Design the piece on the foot of a vertical pump shaft that lifts oil from the sump into the shaft's 6 mm bore, and also clamps the lower bearing's inner ring. Heights count from the underside of the pump's base. The ring's lower face is at +20 mm; it has a 20 mm bore and is 25.6 mm outside. Below it the shaft has a ground pilot of 19.47 mm down to +0.5, then a left-hand M12 × 1 thread ending at −14. The shaft turns at 36,000 rpm, anticlockwise seen from above. The oil stands at about −15, the cup's floor is at −56.5, and the oil must rise to +206. Only a trickle is wanted. A fixed sleeve of 33 mm bore surrounds the part above the underside. Build 400 a year.

At this speed the piece must run true, so a 19.5 mm bore centres it on the ground pilot with 0.03 mm of play, and the thread only pulls. Oil drag on the left-hand thread tightens it. It is turned from 304 in one chucking as far as possible.

The top narrows to 25 mm, so it presses on the inner ring alone. The 30 mm collar leaves 1.5 mm inside the sleeve and ends at −10, above the oil, which it would churn. Only a slimmer sleeve and the 8 mm stem dip in, down to −45.

The 1.5 mm mouth meters the flow, and the 5.5 mm bore behind it lifts. Oil turning with that bore has a head of ω²r²/2g = 5.5 m, against 0.22 m needed, so slip is no worry. Two flats, 24 mm apart, take a spanner.

CAD program (build123d, mm):

```python
"""Oil pickup. The lower bearing's nut, centred on the shaft's pilot, and a centrifugal oil pump: the mouth meters the oil, the wider bore lifts it."""

from collections import namedtuple
from build123d import *

Thread = namedtuple("Thread", "d pitch core clear depth")
M12_LH = Thread(12, 1, 11, 12.5, 16)  # left-handed, so that the oil's drag tightens the pickup
RUN_OUT = 2  # pitches of drilled hole under a thread
BEARING_COLLAR = 25
LOWER_BEARING = 20
HUB_BORE = 19.5
PICKUP_D, PICKUP_L, PICKUP_BORE, PICKUP_MOUTH, PICKUP_LIP = 30, 45, 5.5, 1.5, 4
PICKUP_FLATS, PICKUP_COLLAR, PICKUP_SLEEVE, PICKUP_STEM = 24, 10, 15, 8
UP, DOWN = (Align.CENTER, Align.CENTER, Align.MIN), (Align.CENTER, Align.CENTER, Align.MAX)


def section(*corners):
    """Half section through corners (diameter, z); a third number is a chamfer or, if negative, a radius."""
    with BuildSketch(Plane.XZ) as sketch:
        Polygon(*[(d / 2, z) for d, z, *_ in corners], align=None)
        for d, z, size in (corner for corner in corners if len(corner) == 3):
            (chamfer if size > 0 else fillet)(sketch.vertices().sort_by_distance((d / 2, z, 0))[0], abs(size))
    return sketch.sketch


def drilled(places, d, depth):
    with Locations(*places):
        Cylinder(d / 2, depth, align=DOWN, mode=Mode.SUBTRACT)


def tapped(places, thread):
    drilled(places, thread.d, thread.depth)
    drilled(places, thread.core, thread.depth + RUN_OUT * thread.pitch)


top = LOWER_BEARING
with BuildPart() as pickup:
    revolve(section((0, -PICKUP_L), (PICKUP_STEM, -PICKUP_L, 2), (PICKUP_STEM, -24), (PICKUP_SLEEVE, -19), (PICKUP_SLEEVE, -PICKUP_COLLAR),
                    (PICKUP_D, -PICKUP_COLLAR), (PICKUP_D, top - 5), (BEARING_COLLAR, top), (HUB_BORE, top, 0.3), (HUB_BORE, 0), (0, 0)))
    tapped([Location()], M12_LH)
    drilled([Location()], PICKUP_BORE, PICKUP_L - PICKUP_LIP)
    Hole(PICKUP_MOUTH / 2)
    with Locations((0, 0, -PICKUP_COLLAR)), PolarLocations(PICKUP_FLATS / 2 + 2, 2, 90):
        Box(4, PICKUP_D, PICKUP_COLLAR - 2, align=UP, mode=Mode.SUBTRACT)

result = pickup.part
```
